Two steel plates meet at a right angle in the bracket of a tool changer: a 10 mm top plate and, below it, an 11 mm upright plate that bolts to the mill's column. A weld runs along their inner corner. Design the rib that stiffens this corner; each bracket has two, so 600 a year.

Measure from the inner corner. The top plate reaches 183 mm out, and the upright plate 180 mm down. The changer's weight tries to close the corner with 250 N m, shared by the two ribs. Column bolts are tightened from inside the bracket, so keep the rib slim. It sees coolant mist.

A flat triangle in the corner turns the closing moment into pull and push along its edges. I laser-cut it from 6 mm S235, the same steel as the plates, so it welds without trouble and gets painted with them.

It runs 179 mm along the top plate and 176 mm down the upright one, which leaves 4 mm at each end for the weld to finish on. The stress is low: 125 N m on a 6 × 166 mm section gives about 5 MPa.

The inner corner is cut off by 10 mm, since the weld between the two plates passes there. The outer tip is 4 mm blunt, because a sharp one would burn away under the torch. At the bottom the rib keeps a 35 mm foot.

The part in build123d (millimetres):

```python
"""Bracket gusset."""

from build123d import *

BEAM = 90
BEAM_X = 86
BEAM_LEFT = BEAM_X - BEAM / 2
PAD_STOCK = 12
PAD_T = 11
BRACKET_W = 193
COLUMN_X = BEAM_LEFT + BRACKET_W + PAD_STOCK - PAD_T
COLUMN_H = 180
GUSSET_T, GUSSET_LAND, GUSSET_FOOT, GUSSET_SNIPE = 6, 4, 35, 10
GUSSET_W = COLUMN_X - PAD_T - BEAM_LEFT


def gusset_outline(length, height, foot):
    """A triangle that hangs from the origin toward -X and -Y, with blunt tips and its corner cut clear of the weld."""
    return [(-GUSSET_SNIPE, 0), (-length, 0), (-length, -GUSSET_LAND), (-foot, -height), (0, -height), (0, -GUSSET_SNIPE)]


with BuildPart() as gusset:
    with BuildSketch():
        Polygon(*gusset_outline(GUSSET_W - GUSSET_LAND, COLUMN_H - GUSSET_LAND, GUSSET_FOOT), align=None)
    extrude(amount=GUSSET_T)

result = gusset.part
```
